A 38 g racing quadcopter carries everything on one flat base. Sizes in mm from its centre, nose at −y.

- Four motors, 33 from the centre on the diagonals, each on a 10 mm guard pad. Three M1.4 screws on a 6.6 circle, one pointing outward. Under each pad, a 2.9 spigot in the middle and a 1.4 peg 3.4 inboard.
- Board carrier on top: 2.2 spigots at (±8, ±8), 1.4 pegs at (±3.6, −16.5).
- Canopy: M1.4 screws at (0, −18.4) and (±15.7, 0).
- All spigots and pegs are 1 long.
- A cell 11.6 wide lies along y from −14.5, under a 2.6 wide rubber band at y = 28. Its plug ends at y = 46.5, with its top 5.25 above the plate, and must not be first to meet a wall. The plug's two 1.4 leads loop out behind it to about y = 51.4. The rear guards' rims reach y = 42.5, 15.4 above the plate.
- One motor may take a whole bump: 19 mJ, upward.
- 20,000 a year at low cost, from a maker of circuit boards.

A board maker can drill and route this from bare glass-epoxy in its ordinary panels, so it is a flat FR4 plate 1.6 mm thick.

The bump bends an arm most at its root, so each arm tapers from 6 mm to 4.4 mm at the motor's axis. It is cut along the weave. At about 13 N/mm, 19 mJ makes 22 N, and the root sees 170 MPa of about 400. Inner corners of the outline have 1.5 mm radii, which suit the cutter and ease the stress.

The middle is a 27 mm square on its corner, whose side tips carry two canopy screws. Four windows between the arms save mass.

A spine 11.6 mm wide carries the front canopy screw and the cell, with a slot to lighten it. Notches 0.8 mm deep keep the band at y = 28. A 3.6 mm tail runs on to y = 52, 5.5 mm past the plug. With only 1 mm past it, the 1.4 mm leads would be pinched between plug and wall, and once the craft leans back by 11° to 22°, as it can in backward flight, the plug's top would strike first; beyond that the rear guards do. At y = 52 the tail clears the leads when level and keeps the plug back up to 32° of lean, where the guards take over (9.5 / 15.4 = tan 32°). The gap between plug and wall is least there, 5.5 cos 32° − 5.25 sin 32° = 1.9 mm, which still has room for a lead. Holes are 0.1 mm over their pegs.

The model, in build123d:

```python
"""Frame plate. X plate with tapered arms, which lie along the laminate's weave, and a spine for chin and cell."""

import math
from build123d import *

WHEELBASE = 66
ARM_ANGLES = (135, 225, 315, 45)  # rotors 1 to 4: rear right, front right, front left, rear left
M14_CLEAR = 1.5
PLATE_T = 1.6
ARM_W = (6, 4.4)  # where an arm leaves the centre square, at the motor's axis
PAD_D = 10
MOTOR_PCD = 6.6  # 3 x M1.4 on 6.6, the standard face of 08 class motors
RELIEF_D = 3
PEG_HOLE = 1.5
GUARD_PEG_R = 3.4  # inboard of the motor's axis
STACK_PITCH = 16  # the standard 16 x 16 pattern of micro flight stacks
CENTRE = (27, 27, 2.5)  # a square on its corner, whose tips carry the canopy's legs
SPINE_W = 11.6
SPINE_Y = (-20.2, 34)
SPINE_R = (3.5, 2)
SKID = (3.6, 52)  # width, end: it meets a wall before the battery plug does, until the craft leans back so far that the guards do
PLATE_FILLET = 1.5
LIGHTENING = (7.8, 7.8, 2.4)  # width, length, corner radius of the windows between the arms
LIGHTENING_R = 9.3
SPINE_SLOT = (6, 16.5, 31.5)  # width, front, rear
BAND_Y = 28
BAND_NOTCH = 0.8
CHIN_SCREW = (0, -18.4)
LEG_SCREWS = [(15.7, 0), (-15.7, 0)]
STOP_Y = -15.5  # face of the board carrier's end wall
STOP_T = 1
BAND = (2.6, 0.6)  # width, thickness
POST_HOLE = 2.3  # in the plate, for the post's spigot
STOP_PEG = (3.6, 1.9)  # x and diameter of the two columns that peg the end wall into the plate


def polar(radius, degrees):
    return radius * math.cos(math.radians(degrees)), radius * math.sin(math.radians(degrees))


STACK_HOLES = [(x * STACK_PITCH / 2, y * STACK_PITCH / 2) for x in (1, -1) for y in (1, -1)]
CANOPY_HOLES = [CHIN_SCREW, *LEG_SCREWS]
MOTOR_CENTRES = [polar(WHEELBASE / 2, a) for a in ARM_ANGLES]
GUARD_PEGS = [polar(WHEELBASE / 2 - GUARD_PEG_R, a) for a in ARM_ANGLES]
STOP_PEGS = [(side * STOP_PEG[0], STOP_Y - STOP_T) for side in (1, -1)]
MOTOR_HOLES = [(x + polar(MOTOR_PCD / 2, a + b)[0], y + polar(MOTOR_PCD / 2, a + b)[1]) for (x, y), a in zip(MOTOR_CENTRES, ARM_ANGLES) for b in (0, 120, 240)]


def hollow_corner(face, corner):
    """True where an outline turns inward, so that a cutter leaves its radius."""
    return sum(face.is_inside(Vector(corner) + Vector(polar(0.1, a))) for a in range(5, 360, 15)) > 13


root, tip, edge = ARM_W[0] / 2, ARM_W[1] / 2, CENTRE[0] / 2
slot, front, rear = SPINE_SLOT
with BuildPart() as plate:
    with BuildSketch() as outline:
        with PolarLocations(0, len(ARM_ANGLES), ARM_ANGLES[-1]):
            Polygon((0, 0), (edge - 1, -root), (WHEELBASE / 2, -tip), (WHEELBASE / 2, tip), (edge - 1, root), align=None)
        with Locations(*MOTOR_CENTRES):
            Circle(PAD_D / 2)
        RectangleRounded(*CENTRE, rotation=45)
        for end, radius in zip(SPINE_Y, SPINE_R):
            with Locations((0, end / 2)):
                RectangleRounded(SPINE_W, abs(end), radius)
        with Locations((0, SKID[1] / 2)):
            SlotOverall(SKID[1], SKID[0], rotation=90)
        fillet([v for v in outline.vertices() if hollow_corner(outline.face(), v)], PLATE_FILLET)
        with Locations(*[(side * (SPINE_W - BAND_NOTCH), BAND_Y) for side in (1, -1)]):
            RectangleRounded(SPINE_W, BAND[0] + 2 * PLATE_FILLET, PLATE_FILLET, mode=Mode.SUBTRACT)
        with PolarLocations(LIGHTENING_R, 4):
            RectangleRounded(*LIGHTENING, rotation=45, mode=Mode.SUBTRACT)
        with Locations((0, (front + rear) / 2)):
            SlotOverall(rear - front, slot, rotation=90, mode=Mode.SUBTRACT)
    extrude(amount=PLATE_T)
    for places, size in ((MOTOR_CENTRES, RELIEF_D), (MOTOR_HOLES + CANOPY_HOLES, M14_CLEAR), (GUARD_PEGS + STOP_PEGS, PEG_HOLE), (STACK_HOLES, POST_HOLE)):
        with Locations(*places):
            Hole(size / 2)

result = plate.part
```
